- Leads crankcase gas out of an engine's valve cover into a hose.
- Datum: the cover's middle plane, x = 0; the spigot's axis runs along x.
- The cover is pressed steel 1.2 thick. The axis crosses its slanting side wall at about x = 34. The joint must be gas-tight.
- Inside, an oil baffle stands across the axis with its face at x = 25. Gas must pass between it and the spigot.
- Outside, a hose of 9 bore is pushed on, starting at x = 41, with at least 10 of grip.
- A rubber check valve for a 7.5 bore plugs 12 deep into the outer end.
- Oil mist inside, weather outside; no load but the hose.
- Yearly need: 30,000.

Nothing here asks for more than a straight piece of tube. It is sawn from S235 tube, 9.525 across with a wall of 1, which welds to the cover without trouble. Bare, it would rust in the weather, so it is zinc-plated together with the cover once it is welded in.

The outside stretches the 9 mm hose by about 6 percent, enough for a hold without a bead. The bore is 7.525 and takes the check valve.

The length of 24 follows from the neighbours. The inner end stands at x = 28, past the wall even where it slants inward, and 3 mm short of the baffle. The gas then has at least π × 7.5 × 3 = 71 mm² round the edge, more than the 44 mm² of the bore, so the baffle does not throttle it. The outer end at x = 52 gives the hose 11 of grip.

The ends are sawn square and the burrs tumbled off, which protects hose and valve when they are pushed on.

The model, in FreeCAD:

```python
"""Breather spigot. It stands along z here: z = 0 is its inner end, at x = 28 on the cover, and z points outward."""

import FreeCAD as App
import Part
from FreeCAD import Vector

BREATHER_D = 9.525
BREATHER_WALL = 1
BREATHER_L = 24

d = BREATHER_D
bore = BREATHER_D - 2 * BREATHER_WALL
h = BREATHER_L

spigot = Part.makeCylinder(d / 2, h)
result = spigot.cut(Part.makeCylinder(bore / 2, h))
Part.show(result)
```
